A robot's deck rests on four links. At each link's top this part is the outer cheek of the fork that holds the pin.

- Datum: the pin's axis.
- Deck frame: flat steel, underside 14 mm above the axis.
- Inner cheek: an existing 6 mm plate with a 12 mm hole.
- Link: 12 thick, eye 26 across; it needs a 13 mm gap between the cheeks and swings about 10 degrees.
- Pin: hardened, 12 mm, 25.6 between its head and its clip.
- Load: the link pushes up with 3 kN at most, half of it on this cheek.
- The pin must turn freely in the link, so both holes have to line up.
- 4,000 a year.

A pin held on one side only would bend, so this cheek mirrors the inner one: 6 mm of S355. With the 13 mm gap the fork measures 25, which leaves the pin 0.6 of play.

It is laser-cut and welded under the deck frame. The hole is reamed after welding, in line with the inner cheek's, because welding would pull two finished holes apart. A hole cut at 12 mm would leave the reamer nothing to cut, so the laser cuts it at 11 mm. After welding it is bored to 11.8 in line with the inner cheek's, which trues a hole that lies up to 0.4 mm off, then reamed to 12.

The load pushes up into the frame. The pin presses on the hole with 1,500/(12 × 6) = 21 MPa. Round the pin the lug has a 13 mm radius, like the link's eye. Its sides spread to 44 mm at the frame, which gives a long weld against the pull of the leaning link. The weld runs along the lug's outer face only, because inside the fork the link's eye turns 1 mm below the frame.

The part in build123d (millimetres):

```python
"""Lift lug, drawn flat: y is the height above the floor, and the pin's axis runs along z at x = 0, y = 230."""

from build123d import *

DECK_Z = 255
DECK_T = 5
STROKE = 60
CRANK_T = 6
SHAFT_AXIS_Z = 190
LINK_L = 70
LINK_W = 24
PIN_D = 12
BORE_STOCK = 1  # left in the hole's diameter, to be bored and reamed out after welding
LIFT_PIN_Z = SHAFT_AXIS_Z - STROKE / 2
DECK_PIN_Z = LIFT_PIN_Z + LINK_L
FRAME_T = 6
FRAME_Z = DECK_Z - DECK_T - FRAME_T


def outline(points, radius=0):
    """A polygon; its corners are rounded if a radius is given."""
    with BuildSketch() as sketch:
        with BuildLine():
            Polyline(*points, close=True)
        make_face()
        if radius:
            fillet(sketch.vertices(), radius)
    return sketch.sketch


def turned(profile):
    """A solid of revolution about z from (radius, z) corners."""
    with BuildPart() as solid:
        with BuildSketch(Plane.XZ):
            add(outline(profile))
        revolve(axis=Axis.Z)
    return solid.part


def prism(sketch, z0, z1, taper=0, plane=Plane.XY):
    with BuildPart() as solid:
        with BuildSketch(plane.offset(z0)):
            add(sketch)
        extrude(amount=z1 - z0, taper=taper)
    return solid.part


def drill(places, diameter, depth, sink=0, point=False):
    """Holes in the piece that is being built, each going in along the -z of its place."""
    r = diameter / 2
    mouth = [(sink / 2, 0), (r, r - sink / 2)] if sink else [(r, 0)]
    tool = turned([(0, 0), *mouth, (r, -depth), (0, -depth - 0.6 * r * point)])
    add([place * tool for place in places], mode=Mode.SUBTRACT)


def lug_outline(y):
    drop = FRAME_Z - DECK_PIN_Z
    with BuildSketch() as sketch:
        with Locations((y, DECK_PIN_Z)):
            Circle(LINK_W / 2 + 1)
        add(outline([(y - 22, FRAME_Z), (y - 11.5, DECK_PIN_Z - 6), (y + 11.5, DECK_PIN_Z - 6), (y + 22, DECK_PIN_Z + drop)]))
    return sketch.sketch


with BuildPart() as lug:
    add(prism(lug_outline(0), 0, CRANK_T))
    drill([Pos(0, DECK_PIN_Z, CRANK_T)], PIN_D - BORE_STOCK, CRANK_T)

result = lug.part
```
